A servo motor needs a shaft that carries its rotor, brake and encoder coupling between two bearings. Positions are in mm from the mounting face, positive toward the output.

- Customer's clamping hub: 35 +0.010/0, from 4 to 79.
- Front bearing 40 x 90 x 23: -4 to -27. It locates the shaft both ways.
- Rotor core, bore 42: -30.5 to -69.5, with a 10 x 8 x 32 key centred at -50.
- Bracket bore of 36.6: -86 to -93.5, not touched.
- Brake hub, bore 30: -94.5 to -114.5, with an 8 x 7 x 18 key centred at -104.5. It must not creep.
- Rear bearing 25 x 52 x 15: -123 to -138.
- Coupling hub, bore 10: -138.5 to -145.5, with an M4 set screw at -142.
- Loads: 2,058 N radially at 41.5, 980 N thrust either way, 28.6 N m from the rotor, up to 75 N m from the brake.
- 12,000 a year.

Everything must slide on from an end, so the diameters fall both ways from one 49 mm collar. The collar stops the front bearing on one side and the rotor on the other.

The bending moment peaks at the front bearing: 2,058 N × 57 mm = 117 N m, or 19 MPa in 40 mm. The brake's 75 N m puts about 15 MPa of shear on the 30 mm seat at its keyway. Plain C45 carries this unhardened, so the neighbours set the diameters, not strength.

The shaft is turned from bar, and its keyways are milled. The output end, journals and press seats are then ground between centres, hence a centre hole in each end. The lengths between seats are relieved, to 39.8 and 29.8 mm, so that parts pass freely to their press fits.

Circlip grooves of 37.5 and 28.6 mm hold the front bearing and the brake hub. A short flat on the 10 mm stub takes the set screw.

The part in FreeCAD (millimetres):

```python
"""Shaft."""

import math
import FreeCAD as App
import Part
from FreeCAD import Vector

FRONT_BEARING = (40, 90, 23)  # 6308
FRONT_BEARING_Z = -27
STACK, STACK_FRONT = 36, -32
STACK_REAR = STACK_FRONT - STACK
CORE_BORE = 42
END_RING = 1.5
CORE_KEY = (10, 8, 32, 5)  # width, height, length, depth in the shaft
SHAFT_D, SHAFT_TIP, SHAFT_SHOULDER = 35.005, 79, 4
COLLAR_D, NECK_D = 49, 36
JOURNAL_PRESS = 0.01
HUB_SEAT_D, STUB_D, STUB_FLAT = 30, 10, 4.5
BRAKE_KEY = (8, 7, 18, 4)
FRONT_CIRCLIP = (37.5, 1.75, 6, 4.4, 2.5, 5, 5.6)  # DIN 471: groove, thickness, lug, back, plier hole, lug width, gap
REAR_CIRCLIP = (28.6, 1.5, 5, 3.5, 2, 4, 4.2)
CENTRE_HOLE = 5
REAR_BEARING = (25, 52, 15)  # 6205
REAR_BEARING_Z = -138  # its rear face; the two bearings' middles are 115 apart
HUB_FRONT = -94.5
HUB_REAR = -114.5
HUB_PRESS = 0.04
COUPLING_FRONT = -138.5
SHAFT_END = -145.5


def slope(length, draft):
    return abs(length) * math.tan(math.radians(draft))


def half_section(*corners):
    """To revolve about z, from (radius, z) corners."""
    points = [Vector(r, 0, z) for r, z in corners]
    return Part.Face(Part.makePolygon(points + points[:1]))


COVER_NOSE = FRONT_BEARING_Z + FRONT_BEARING[2]  # the front bearing's front face, where its circlip's groove begins
FRONT_GROOVE = COVER_NOSE + FRONT_CIRCLIP[1] + 0.1
REAR_GROOVE = HUB_REAR - REAR_CIRCLIP[1] - 0.1
CORE_FRONT, CORE_REAR = STACK_FRONT + END_RING, STACK_REAR - END_RING
REAR_JOURNAL = REAR_BEARING_Z + REAR_BEARING[2]
CORE_KEY_Z, BRAKE_KEY_Z = (STACK_FRONT + STACK_REAR) / 2, (HUB_FRONT + HUB_REAR) / 2
SET_SCREW_Z = (COUPLING_FRONT + SHAFT_END) / 2
SHAFT_FRONT = [(SHAFT_D, SHAFT_TIP, SHAFT_SHOULDER, 1, True), (FRONT_BEARING[0] - 0.2, SHAFT_SHOULDER, COVER_NOSE + 1, 0.8, False),
               (FRONT_BEARING[0] + JOURNAL_PRESS, COVER_NOSE + 1, FRONT_BEARING_Z, 0.1, True), (COLLAR_D, FRONT_BEARING_Z, CORE_FRONT, 0.5, False)]
SHAFT_REAR = [(STUB_D - 0.02, SHAFT_END, COUPLING_FRONT, 0.5, True), (REAR_BEARING[0] + JOURNAL_PRESS, COUPLING_FRONT, REAR_JOURNAL, 0.5, True), (HUB_SEAT_D - 0.2, REAR_JOURNAL, HUB_REAR - 1, 0.3, False),
              (HUB_SEAT_D + HUB_PRESS, HUB_REAR - 1, HUB_FRONT, 0.12, True), (NECK_D, HUB_FRONT, CORE_REAR - 1, 0.5, False), (CORE_BORE + 0.05, CORE_REAR - 1, CORE_FRONT, 0.8, True)]


def shaft_contour(lengths, stock=0):
    """From an end of the shaft to its collar; stock is left for the grinder."""
    points = []
    for d, start, end, lead, ground in lengths:
        more, way = stock * ground, math.copysign(1, end - start)
        if not points or d / 2 - lead > points[-1][0] + 0.01:
            points.append((d / 2 - lead, start))
        points += [(d / 2 + more, start + way * (lead + more)), (d / 2 + more, end)]
    return points


def keyway(width, height, length, x, z):
    """A round-ended slot along z, from x outwards."""
    r, s = width / 2, (length - width) / 2
    a, b = Vector(x, -r, z - s), Vector(x, -r, z + s)
    c, d = Vector(x, r, z + s), Vector(x, r, z - s)
    wire = Part.Wire([
        Part.LineSegment(a, b).toShape(),
        Part.Arc(b, Vector(x, 0, z + s + r), c).toShape(),
        Part.LineSegment(c, d).toShape(),
        Part.Arc(d, Vector(x, 0, z - s - r), a).toShape(),
    ])
    return Part.Face(wire).extrude(Vector(height, 0, 0))


sink = slope(CENTRE_HOLE / 2, 60)
front, rear = shaft_contour(SHAFT_FRONT), shaft_contour(SHAFT_REAR)
profile = half_section((0, SHAFT_TIP - sink), (CENTRE_HOLE / 2, SHAFT_TIP), *front, *rear[::-1], (CENTRE_HOLE / 2, SHAFT_END), (0, SHAFT_END + sink))
shaft = profile.revolve(Vector(0, 0, 0), Vector(0, 0, 1), 360)

for groove, start, end in ((FRONT_CIRCLIP[0], COVER_NOSE, FRONT_GROOVE), (REAR_CIRCLIP[0], HUB_REAR, REAR_GROOVE)):
    base, width = Vector(0, 0, min(start, end)), abs(end - start)
    ring = Part.makeCylinder(30, width, base).cut(Part.makeCylinder(groove / 2, width, base))
    shaft = shaft.cut(ring)

for (width, height, length, depth), d, z in ((CORE_KEY, CORE_BORE, CORE_KEY_Z), (BRAKE_KEY, HUB_SEAT_D, BRAKE_KEY_Z)):
    shaft = shaft.cut(keyway(width, height, length, d / 2 - depth, z))

shaft = shaft.cut(Part.makeBox(2, STUB_D, 5, Vector(STUB_FLAT, -STUB_D / 2, SET_SCREW_Z - 2.5)))  # for the set screw

result = shaft.removeSplitter()
Part.show(result)
```
